- Turns with a robot's turret and ends its swing in both directions.
- Datum: swivel axis and the fixed plate's top face. Angles are from the dog's middle.
- It hangs under a reducer flange of 190 mm diameter, whose underside is at 23 mm. Below the flange the reducer's body is 160 mm in diameter. On a 175 mm circle the flange has M8 clearance holes at ±11.25° and ±33.75°, and 8.12 mm dowel holes at ±22.5°.
- It carries two buffers, 35 x 30 x 48 mm, each held by an M5 screw. They must touch a fixed 32 mm pin, at radius 130 mm and, with the dog at zero, at 180°, after 143° each way.
- Each hit: 19 kN at radius 129 mm.
- Clear of a fixed ring (200 mm diameter, 5 high), bolt heads from radius 164 mm outward, and the turret at 45 mm.
- A 6 mm pin through it at radius 145 mm, 0°, marks zero.
- Oil mist. 300 a year.

A hit gives 19 kN x 0.129 m = 2.45 kN m, so I want solid steel with no weld in the path. The dog is cut by plasma from 30 mm S355 plate, as thick as the buffers are high. It is then stepped and drilled on the mill.

It floats 2 mm over the plate. A step underneath clears the fixed ring, and a step on top bears on the flange. A curved band takes the four M8 screws, with 8 mm of metal under their heads. Two 8 mm dowels, tight in the dog, share the blow with the screws' friction. The flange's 0.12 mm of play lets both go in.

One lug carries both buffers. Each seat lies parallel to a radius 24° from the middle and 35 mm behind it. That puts the buffer's face on the pin at 143°. The lug ends near radius 153 mm, inside the bolt heads.

Plasma leaves a radius of 2 to 3 mm in the corner between each seat and the band. The buffer's edge is only 0.5 mm from the band, so in a plain corner it would ride up to 1.3 mm high on that radius and not sit flat. Each seat therefore runs 3 mm deeper, to 108 mm measured along its radius, and the corner is drawn with a 3 mm radius. That ends at 111 mm, and the buffer begins at 111.5 mm. The notch lies wholly outside the band's 111 mm radius, so the band loses nothing, and the buffers stay plain blocks.

The model, in build123d:

```python
"""Swivel dog. Turns with the turret, on two dowels and four of the reducer's case screws, and carries a buffer on each side of its lug.

z = 0 is the dog's underside, 2 mm over the fixed plate, and its middle lies at 67.5° from x.
PLATE_TOP, S_OUTPUT, S_FLANGE and DOG_LOW are heights from 45 mm below the plate's top face.
"""

import math
from functools import cache
from build123d import *

PITCH = {3: 0.5, 4: 0.7, 5: 0.8, 6: 1, 8: 1.25, 10: 1.5, 12: 1.75, 16: 2}
TAP_DRILL = {3: 2.5, 4: 3.3, 5: 4.2, 6: 5, 8: 6.8, 10: 8.5, 12: 10.2, 16: 14}
CLEARANCE = {3: 3.4, 4: 4.5, 5: 5.5, 6: 6.6, 8: 9, 10: 11, 12: 13.5, 16: 17.5}
COUNTERBORE = {5: 9.5, 8: 14, 12: 25}
DRILL_POINT = 140
PILOT_DEPTH = 4
DOWEL_FIT = 7.98
ZERO_D = 6.1
BUFFER_W = 35
BUFFER_H = 30
BUFFER_TAPPED = 9
RV40 = dict(output=135, body=160, flange=190, nose=27, thick=22, tail=27, circle=175, case_screw=8, screw=12, screw_r=47, face_ring=120, screw_ring=14, stem=24, case_dowels=(225, 270))
RV_SCREWS = 16
SEAT_H = 20
PLATE_T = 25
PLATE_TOP = SEAT_H + PLATE_T
BASE_RING_D = 200
BASE_RING_T = 5
DOG_ANGLE = 67.5
DOG_GAP, DOG_RADII, DOG_BAND = 2, (81, 111, 152), 41  # over plate and ring; bore, band and lug; half angle of the band
S_BUFFER_R, S_BUFFER_ANGLE, S_BUFFER_BACK = 129, 24, 35  # each buffer lies square to a radius this far from the lug's middle, and its seat so far behind it
S_ZERO = (145, DOG_ANGLE)  # radius and angle
S_OUTPUT = PLATE_TOP - PILOT_DEPTH


def polar(r, angle):
    return (r * math.cos(math.radians(angle)), r * math.sin(math.radians(angle)))


def bolt_circle(d, count, start=0):
    return [polar(d / 2, start + 360 * k / count) for k in range(count)]


def case_screws(rv):
    return bolt_circle(rv["circle"], RV_SCREWS, 180 / RV_SCREWS)


def near(z, x=0, y=0):
    """A face that looks along +z."""
    return Pos(x, y, z)


def at(face, points):
    return [face * Pos(*p) for p in points]


@cache
def turned(*outline):
    """The solid that an outline of (radius, z) sweeps about z."""
    with BuildPart() as solid:
        with BuildSketch(Plane.XZ):
            with BuildLine():
                Polyline(*outline, close=True)
            make_face()
        revolve(axis=Axis.Z)
    return solid.part


def disc(d, z0, z1, mode=Mode.ADD):
    add(turned((0, z0), (d / 2, z0), (d / 2, z1), (0, z1)), mode=mode)


def point_length(d, angle=DRILL_POINT):
    return d / 2 / math.tan(math.radians(angle / 2))


def tap(places, size, depth, fine=None):
    """Blind threads, drilled three pitches deeper."""
    r, end = (size - fine if fine else TAP_DRILL[size]) / 2, -depth - 3 * (fine or PITCH[size])
    with Locations(*places):
        add(turned((0, 0), (size / 2, 0), (size / 2, -depth), (r, -depth), (r, end), (0, end - point_length(2 * r))), mode=Mode.SUBTRACT)


def bore(places, d, depth, lead=0):
    """Flat-bottomed bores, with a lead-in chamfer if asked."""
    mouth = ((d / 2 + lead, 0), (d / 2, -lead)) if lead else ((d / 2, 0),)
    with Locations(*places):
        add(turned((0, 0), *mouth, (d / 2, -depth), (0, -depth)), mode=Mode.SUBTRACT)


def buffer_seat(r, angle, way, back, z, draft=0):
    """The flank that a buffer stands on, so far behind a radius; it looks anticlockwise (way 1) or clockwise, and its x runs outward."""
    return Rot(0, 0, angle) * Pos(r, -way * back, z) * Rot(-way * (90 + draft), 0, 0)


def along(seat, *offsets):
    """Points on a buffer's flank, in plan."""
    return [tuple((seat * Pos(x, 0)).position)[:2] for x in offsets]


DOG_HOLES = [p for p in case_screws(RV40) if Vector(p).get_angle(Vector(polar(1, DOG_ANGLE))) < DOG_BAND]
DOG_DOWELS = [polar(RV40["circle"] / 2, angle + 180) for angle in RV40["case_dowels"]]
S_FLANGE, DOG_LOW = S_OUTPUT + RV40["nose"], PLATE_TOP + DOG_GAP
DOG_SEAT, DOG_GRIP = S_FLANGE - DOG_LOW, 8  # its step under the reducer's flange, and what the screws' heads bear on
S_BUFFER_SEATS = [buffer_seat(S_BUFFER_R, DOG_ANGLE + way * S_BUFFER_ANGLE, way, S_BUFFER_BACK, BUFFER_H / 2) for way in (-1, 1)]


def dog_outline():
    inner, band, lug = DOG_RADII
    root = band - 3  # the seats run so deep that their corners' radius ends short of the buffers
    flanks = [[polar(root, DOG_ANGLE + way * S_BUFFER_ANGLE), *along(seat, root - S_BUFFER_R, BUFFER_W / 2 + 3)] for way, seat in zip((-1, 1), S_BUFFER_SEATS)]
    with BuildSketch() as blank:
        with BuildLine():
            rim = CenterArc((0, 0), band, DOG_ANGLE - DOG_BAND, 2 * DOG_BAND)
            Polyline(rim @ 0, (0, 0), rim @ 1)
        make_face()
        Polygon((0, 0), *flanks[0], polar(lug, DOG_ANGLE), *flanks[1][::-1], align=None)
        Circle(inner, mode=Mode.SUBTRACT)
        fillet([v for v in blank.vertices() if Vector(v).get_angle(Vector(polar(1, DOG_ANGLE))) > DOG_BAND - 1 or Vector(v).length > band + 1], 3)
    return blank.sketch


with BuildPart() as dog:
    extrude(dog_outline(), amount=BUFFER_H)
    disc(BASE_RING_D + 2 * DOG_GAP, 0, BASE_RING_T, Mode.SUBTRACT)
    disc(RV40["flange"] + 2, DOG_SEAT, BUFFER_H, Mode.SUBTRACT)
    bore(at(near(DOG_SEAT), DOG_HOLES), CLEARANCE[RV40["case_screw"]], DOG_SEAT)
    with BuildSketch():  # the heads' recesses run out at the bore
        for hole in DOG_HOLES:
            SlotCenterPoint(Vector(hole) * 0.9, hole, COUNTERBORE[RV40["case_screw"]])
    extrude(amount=DOG_SEAT - DOG_GRIP, mode=Mode.SUBTRACT)
    bore(at(near(DOG_SEAT), DOG_DOWELS), DOWEL_FIT, DOG_SEAT)
    bore([near(BUFFER_H, *polar(*S_ZERO))], ZERO_D, BUFFER_H)
    tap(S_BUFFER_SEATS, 5, BUFFER_TAPPED)

result = dog.part
```
